- Carries motor rotor and propeller in an oil-filled underwater thruster. Peak torque 2.0 N·m, thrust 71 N both ways, 1,400 rpm at most.
- Datum: front face of the rear bearing, distances aft.
- Bearings: 12 mm bore, 8 wide, at −98 and at 0. The rear one takes the thrust, with a circlip for a 12 mm shaft behind it; the front one floats.
- Rotor: magnet sleeve with a 16 mm bore, from −72 to −22, bonded on from the front.
- Rubber lip seal for a 12 mm shaft, from 35.5 to 42.5; sea water beyond it.
- Propeller hub: 12 mm bore, from 45 to 74, driven by a 3 mm cross pin at 47.
- A nose nut with an M10 thread 22 deep clamps the hub.
- 15 a year.

The rear end runs in sea water, beyond a rubber lip, so the shaft is 316 stainless, turned from bar. Journals and seal track are ground last.

Diameters rise from both ends to a collar of 18.5 mm. The rotor slides on from the front over 15.95 mm and stops at the collar. A 16 mm shoulder meets the rear bearing; the circlip groove behind it holds the bearing the other way.

The journals are 12.01 mm, a light press fit. From the circlip to the thread the shaft is 11.95 mm, so seal and propeller slide on. The pin's hole is reamed to 2.98 mm and grips the pin.

Torque is no problem: at the pin's hole, the weakest section in its path, it gives 2,000/(π × 11.95³/16 − 2.98 × 11.95²/6) = 7.6 MPa. The pin sees about 24 MPa in double shear.

The thread's relief starts 2 mm inside the hub, so the nut seats on the hub and not on the thread's end. The shaft ends at 95, 1 mm short of the nut's thread depth.

CAD program (build123d, mm):

```python
"""Pod shaft. z runs aft from the pod's nose; the datum, the rear bearing's front face, lies at z = 176.

stock: what is left on the lands for grinding.
"""

from math import cos, radians, sin
from build123d import *

SPINNER_S = 250
STATOR_S = 104
STATOR_L = 50
ROTOR_BORE = 16
SHAFT_D = 12
BEARING_W = 8
FORE_BEARING_S = 78
AFT_BEARING_S = 176
PIN_S = 223
PIN_D = 2.98
SHAFT_END = 271
CLIP_GROOVE, THREAD_RELIEF = (AFT_BEARING_S + BEARING_W, 1.1, 11.5), (SPINNER_S - 2, 3, 7.8)  # from, width, root
DOWN = (Align.CENTER, Align.CENTER, Align.MAX)


def facing(point, way):
    """A place at point whose z looks along way."""
    return Plane(origin=point, z_dir=way).location


def polar(r, angle, z=0):
    return (r * cos(radians(angle)), r * sin(radians(angle)), z)


def radial(r, angle, z=0):
    return facing(polar(r, angle, z), polar(1, angle))


def half_section(points):
    """The outline of a round piece from (radius, z) points; a third number bows the line that ends there to that radius."""
    with BuildSketch(Plane.XZ) as section:
        with BuildLine():
            for a, b in zip([points[-1], *points], points):
                RadiusArc(a[:2], b[:2], b[2]) if len(b) > 2 else Line(a[:2], b)
        make_face()
    return section.sketch


def groove_points(r, start, width, root):
    return [(r, start), (root / 2, start), (root / 2, start + width), (r, start + width)]


def bore(places, d, depth, above=0):
    """Plain holes, down from each place."""
    with Locations(*[p * Pos(0, 0, above) for p in places]):
        Cylinder(d / 2, depth + above, align=DOWN, mode=Mode.SUBTRACT)


JOURNAL_D, TRACK_D = SHAFT_D + 0.01, SHAFT_D - 0.05  # the bearings sit m5; seal and propeller slide on
stock = 0.0

r, rotor, free = JOURNAL_D / 2 + stock, ROTOR_BORE / 2 - 0.025, TRACK_D / 2 + stock  # the rotor is bonded on, with 0.05 of play
fore, collar, neck = FORE_BEARING_S + BEARING_W, STATOR_S + STATOR_L, THREAD_RELIEF[0]
with BuildPart() as shaft:
    revolve(half_section([(0, FORE_BEARING_S), (JOURNAL_D / 2 - 0.5, FORE_BEARING_S), (r, FORE_BEARING_S + 0.5), (r, fore), (7.8, fore), (7.8, STATOR_S - 1), (rotor, STATOR_S), (rotor, collar), (9.25, collar),
                          (9.25, collar + 10), (8, collar + 12), (8, AFT_BEARING_S), (r, AFT_BEARING_S), (r, CLIP_GROOVE[0]), *groove_points(free, *CLIP_GROOVE)[1:], (free, neck - 2), (TRACK_D / 2 - 0.6, neck),
                          *groove_points(5, *THREAD_RELIEF)[1:], (5, SHAFT_END - 1), (4, SHAFT_END), (0, SHAFT_END)]), Axis.Z)
    bore([radial(r, 90, PIN_S)], PIN_D, SHAFT_D + 1)

result = shaft.part
```
